This is the spindle of a flooded thruster motor, running at 5,300 rpm in fresh or salt water on water-lubricated plastic bushes. The hub drives the propeller directly, so the spindle sees no driving torque; it keeps the rotor centred and holds it against 100 N of pull astern.

Zero is the hub's after face; forward is positive.
- Hub: 5 mm bore, from 0 to 6.9, to be fixed for good.
- Behind the hub: a recess 10 across and 1 deep, then a 5.4 hole 4 mm further.
- Bushes: bore 5.96 once pressed in, outer faces at 7 and 58.
- Stop collar: 6 mm bore, 8 long, from 58.2, with an M4 set screw at mid-length.
- The room ahead of the collar narrows from 68 on.

240 a year.

Stainless 316 stands salt water and takes a ground finish, which plastic bushes need. The shaft is turned from bar, then hub seat and journal are ground. It is 72 mm long, from -4 to 68.

The journal is 5.90 mm, so it runs with 0.06 mm in the closed bushes. The hub's seat is 5.02 for a press fit in the 5 mm bore, and ends at a shoulder. The tail is 4.96, so the hub slides over it before it starts to press.

The pull astern doesn't rest on the press fit alone. An E-clip sits behind the hub in a groove 0.75 wide and 4 mm across. At the other end, the collar's screw enters a groove 4.4 wide, also 4 mm across, so it can't creep along the shaft or raise a burr on the journal. At these grooves 100 N gives 100 / 12.6 = 8 MPa.

The part in FreeCAD (millimetres):

```python
"""Shaft. The hub is pressed against its shoulder and secured by an E-clip; the collar's screw bears in the forward groove.
Z runs forward; the hub's after face, the brief's zero, lies at z = 18."""

import FreeCAD as App
import Part
from FreeCAD import Vector

SIDES = (1, -1)  # forward and after edge of the collar screw's groove
ROTOR_Z = 18
ROTOR_BOSS_T = 6.9
SHAFT_D = 5.9
SHAFT_SEAT_D = 5.02
SHAFT_Z = 14
SHAFT_END = 86
SHAFT_TIP_D = 4.96
SHAFT_GROOVE_D = 4
CLIP_GROOVE_W = 0.75
COLLAR_Z = 76.2
COLLAR_L = 8
COLLAR_GROOVE_W = 4.4


def half_section(*points):
    """The half section of a round piece about Z, from diameters and heights."""
    corners = [Vector(d / 2, 0, z) for d, z in points]
    return Part.Face(Part.makePolygon(corners + corners[:1]))


shoulder, clip = ROTOR_Z + ROTOR_BOSS_T, ROTOR_Z - CLIP_GROOVE_W
far, near = (COLLAR_Z + (COLLAR_L + side * COLLAR_GROOVE_W) / 2 for side in SIDES)
section = half_section((0, SHAFT_Z), (SHAFT_TIP_D, SHAFT_Z), (SHAFT_TIP_D, clip), (SHAFT_GROOVE_D, clip), (SHAFT_GROOVE_D, ROTOR_Z), (SHAFT_SEAT_D, ROTOR_Z),
                       (SHAFT_SEAT_D, shoulder), (SHAFT_D, shoulder), (SHAFT_D, near), (SHAFT_GROOVE_D, near), (SHAFT_GROOVE_D, far), (SHAFT_D, far),
                       (SHAFT_D, SHAFT_END), (0, SHAFT_END))
shaft = section.revolve(Vector(0, 0, 0), Vector(0, 0, 1), 360)
ends = [e for e in shaft.Edges
        if isinstance(e.Curve, Part.Circle) and min(abs(e.CenterOfMass.z - z) for z in (SHAFT_Z, SHAFT_END)) < 0.01]
shaft = shaft.makeChamfer(0.5, ends)

result = shaft
Part.show(result)
```
